Four insulated cores, each 2.2 mm thick, enter a motor through a clamp on its side, and one piece must seal them and hold them against a pull of 80 N on the lead. The cores run parallel to a flat on the housing in a square of 3.1 mm pitch, its middle 4.7 mm above the flat. The clamp's pocket is 9.2 mm wide, 9.6 mm high from the flat and 4.8 mm long, with top corners of 3.7 mm radius. In front of it lies a lip 1.3 mm thick, with an opening 7.2 mm wide and 8.6 mm high. Behind the pocket lies another lip, 1.2 mm thick, with the same opening. The flat ends 3.2 mm into the pocket; beyond it the housing is open. Temperature reaches 95 °C, and 20,000 are needed a year.

Grip and seal both come from squeezing rubber round the cores, so the grommet is moulded larger than its pocket. Its body is 9.8 mm wide and 10.2 mm high, 0.3 mm over on every side. When the clamp is screwed down, the rubber is pressed onto the flat and inward onto the cores. The four holes are 1.9 mm, so they already grip the 2.2 mm cores. I estimate that these slip at about 100 N, which must be tested.

The body is 4.6 mm long, 0.2 mm less than the pocket, but that alone is not room enough for the rubber to spread. The body holds 376 mm³ of it, and round the cores the pocket takes 323 mm³. The other 53 mm³ must bulge through the rear lip's opening and into the open housing, so the first mouldings must show that the clamp still screws down fully. The lip in front takes the pull through the shoulder. A nose 1.3 mm long fills the lip's opening, again 0.3 mm over all round.

Nitrile bears oil and the heat, but squeezed at 95 °C it slackens with time, so the pull must also be tested after ageing at that heat. The shape steps only once, so a simple press mould parts at the shoulder.

The part in build123d (millimetres):

```python
"""Power grommet. The origin lies on the motor's axis: the flat is at x = -28.8, and up from it is -x; z runs along the cores, from the front lip into the pocket.
Drawn free: the clamp squeezes its body and its nose onto the flat and round the four cores, which slip at about 100 N by estimate."""

from build123d import *

FLAT_X = 28.8
LUG_X = 34
CLAMP_W = 12
CLAMP_H = 5.8
CLAMP_WALL = 1.4
CLAMP_R = 5.1
POWER_Z0 = 73.5
CORE_PITCH = 3.1
CORES_X = 33.5
POWER_BUSH_L, LIP_T, CORE_HOLE = 4.8, 1, 1.9  # its holes are tight on the cores
CORES_SQUEEZE = 0.3
SKIRT = LUG_X - FLAT_X  # from the faces to which the clamp is screwed down to the flat
BUSH_Z = POWER_Z0 + LIP_T + 0.3
CORE_POINTS = [(-CORES_X + sx * CORE_PITCH / 2, sy * CORE_PITCH / 2) for sx, sy in ((1, 1), (1, -1), (-1, 1), (-1, -1))]  # W, V, U, earth

shoulder = BUSH_Z + 0.1
with BuildPart() as grommet:
    for inset, end in ((CLAMP_WALL, BUSH_Z + POWER_BUSH_L - 0.1), (CLAMP_WALL + LIP_T, POWER_Z0 + 0.1)):
        with BuildSketch(Plane.XY.offset(shoulder)) as arch:
            with Locations((-FLAT_X + CORES_SQUEEZE, 0)):
                Rectangle(SKIRT + CLAMP_H - inset + 2 * CORES_SQUEEZE, CLAMP_W - 2 * inset + 2 * CORES_SQUEEZE, align=(Align.MAX, Align.CENTER))
            fillet(arch.vertices().group_by(Axis.X)[0], CLAMP_R - inset + CORES_SQUEEZE)
            with Locations(*CORE_POINTS):
                Circle(CORE_HOLE / 2, mode=Mode.SUBTRACT)
        extrude(amount=end - shoulder)

result = grommet.part
```
